In a linear actuator, a gear turns this screw, and a nut that cannot rotate carries the push rod along it. Positions run forward from the front bearing's front face, in mm.

- Two bearings, 10 mm bore: -9 to 0 and -40.65 to -31.65. An M10 x 1 nut, 5 mm thick, clamps them from behind, with a hub between.
- Hub driven by a 3 x 3 x 16 mm key centred at -19.
- Drive nut Tr12 x 2, at +4 to +32 when retracted, threaded except for 1.5 mm at each end. Travel 100 mm.
- A fixed 21 mm hole surrounds the screw just behind the drive nut.
- Guide bush, 8 H7, at +133 to +142, with a 3 mm cross pin at mid-length. It takes no thrust.
- Ends within -49 and +143.
- 4,000 N both ways, held unpowered at a thread friction of 0.06; overload 7,200 N.
- Greased. 5,000 a year.

The screw has to carry thrust both ways and hold it without power. A 2 mm lead on an 11 mm pitch diameter gives a lead angle of 3.3°, which holds down to a friction of 0.056.

It is turned from C45. A 15 mm collar pushes on the front bearing, and pull goes to the clamping nut at the rear. The thinnest section in that path is the 8.6 mm relief at the end of the M10 thread: 7,200 / 58 mm² = 124 N/mm², modest for C45. Two flats 13 mm apart on the collar take a spanner while the nut is tightened.

The thread's 4 mm run-out lies partly inside the retracted drive nut, so 11.5 turns engage there: 4,000 / (34.6 x 11.5) = 10 N/mm² on the flanks.

The tip is a plain, cross-drilled spigot, since the guide bush takes no thrust. At 189.5 mm long the bar needs the tailstock, hence the centre holes.

CAD program (build123d, mm):

```python
"""Lead screw. z runs forward, and the front bearing's front face, the brief's zero, is at z = 19. A spanner holds the collar's flats while the lock nut is tightened on its M10x1."""

from math import radians, tan
from build123d import *

STROKE = 100
WHEEL_W = 8.7
PRESSURE_T = 2.5
WASHER_T = 2
LINING_T = 1
BOND_T = 0.1
SPRINGS = 3
SPRING_T = 0.8
SPRING_CONE = 0.3
FLANGE_AT = WHEEL_W / 2 + BOND_T + LINING_T
PRESSURE_AT = -FLANGE_AT - PRESSURE_T
HUB_AT = PRESSURE_AT - SPRINGS * SPRING_T - SPRING_CONE
KEY_W = 3
KEY_L = 16
KEYSEAT_DEPTH = 1.8
JOURNAL_D = 10
BEARING_W = 9
FRONT_BEARING_AT = 10
SHOULDER_D = 15
REAR_BEARING_AT = HUB_AT - WASHER_T - BEARING_W
COLLAR_AT, COLLAR_END, COLLAR_FLATS = FRONT_BEARING_AT + BEARING_W, 22.5, 13
SCREW_D, SCREW_ROOT_D, LEAD, FLANK, SCREW_GAP, SCREW_REAR, SCREW_RELIEF_D, SCREW_RELIEF_L = 12, 9.5, 2, 15, 0.68, -28.5, 9.4, 4
NUT_AT = 23
NUT_L = 28
GUIDE_AT = NUT_AT + NUT_L + STROKE + 1
GUIDE_L = 9
TIP_D = 8
PIN_D = 3
CENTRE_DEPTH = 2.2
ON_BASE = (Align.CENTER, Align.CENTER, Align.MIN)


def half(*points, plane=Plane.XZ):
    """A half section through (diameter, z) points, to be revolved."""
    return Face(Wire.make_polygon([plane.from_local_coords((d / 2, z)) for d, z in points]))


def band(d0, d1, z0, z1, plane=Plane.XZ):
    """The half section of a plain ring or groove."""
    return half((d0, z0), (d1, z0), (d1, z1), (d0, z1), plane=plane)


def taper(length, angle):
    """What a diameter loses over a drafted length."""
    return 2 * length * tan(radians(angle))


def centre(z, way):
    """The centre hole that the tailstock leaves in an end."""
    return [(0, z + way * CENTRE_DEPTH), (taper(CENTRE_DEPTH, 30), z)]


def groove_turn(root_d, mouth_d, root_w, flank, lead):
    """One turn of a right-handed thread groove that starts on +X at z = 0."""
    mouth_w = root_w + abs(mouth_d - root_d) * tan(radians(flank))
    section = half((root_d, -root_w / 2), (mouth_d, -mouth_w / 2), (mouth_d, mouth_w / 2), (root_d, root_w / 2))
    return Solid.sweep(section, Wire([Edge.make_helix(lead, lead, root_d / 2)]), is_frenet=True)


SCREW_JOURNAL = [(JOURNAL_D - 1.4, SCREW_REAR), (JOURNAL_D, SCREW_REAR + 0.7), (JOURNAL_D, COLLAR_AT), (SHOULDER_D, COLLAR_AT), (SHOULDER_D, COLLAR_END)]
SCREW_BLANK = [(TIP_D - 1.03, GUIDE_AT + GUIDE_L), (TIP_D - 0.03, GUIDE_AT + GUIDE_L - 0.5), (TIP_D - 0.03, GUIDE_AT), (SCREW_RELIEF_D, GUIDE_AT), (SCREW_D, GUIDE_AT - 1.3), (SCREW_D, COLLAR_END)]
SCREW_RELIEFS = [(JOURNAL_D - 1.4, REAR_BEARING_AT - 0.5, REAR_BEARING_AT + 1.5), (SCREW_RELIEF_D, COLLAR_END, COLLAR_END + SCREW_RELIEF_L)]
STOP_PIN_AT = GUIDE_AT + GUIDE_L / 2

turn = groove_turn(SCREW_ROOT_D, SCREW_D + 0.4, SCREW_GAP, FLANK, LEAD)
with BuildPart() as screw:
    revolve(half(*centre(SCREW_REAR, 1), *SCREW_JOURNAL, *reversed(centre(GUIDE_AT + GUIDE_L, -1) + SCREW_BLANK)), Axis.Z)
    for d, z0, z1 in SCREW_RELIEFS:
        revolve(band(d, SCREW_D, z0, z1), Axis.Z, mode=Mode.SUBTRACT)
    with Locations(*[(0, 0, z) for z in range(NUT_AT + LEAD, GUIDE_AT + 1, LEAD)]):
        add(turn, mode=Mode.SUBTRACT)
    with Locations((0, COLLAR_FLATS / 2 + 1, COLLAR_AT), (0, -COLLAR_FLATS / 2 - 1, COLLAR_AT)):
        Box(SHOULDER_D, 2, COLLAR_END - COLLAR_AT, align=ON_BASE, mode=Mode.SUBTRACT)
    with BuildSketch(Plane.YZ.offset(JOURNAL_D / 2 - KEYSEAT_DEPTH)):
        SlotOverall(KEY_L, KEY_W, rotation=90)
    extrude(amount=KEY_W, mode=Mode.SUBTRACT)
    with Locations(Plane.YZ * Pos(0, STOP_PIN_AT)):
        Hole(PIN_D / 2)

result = screw.part
```
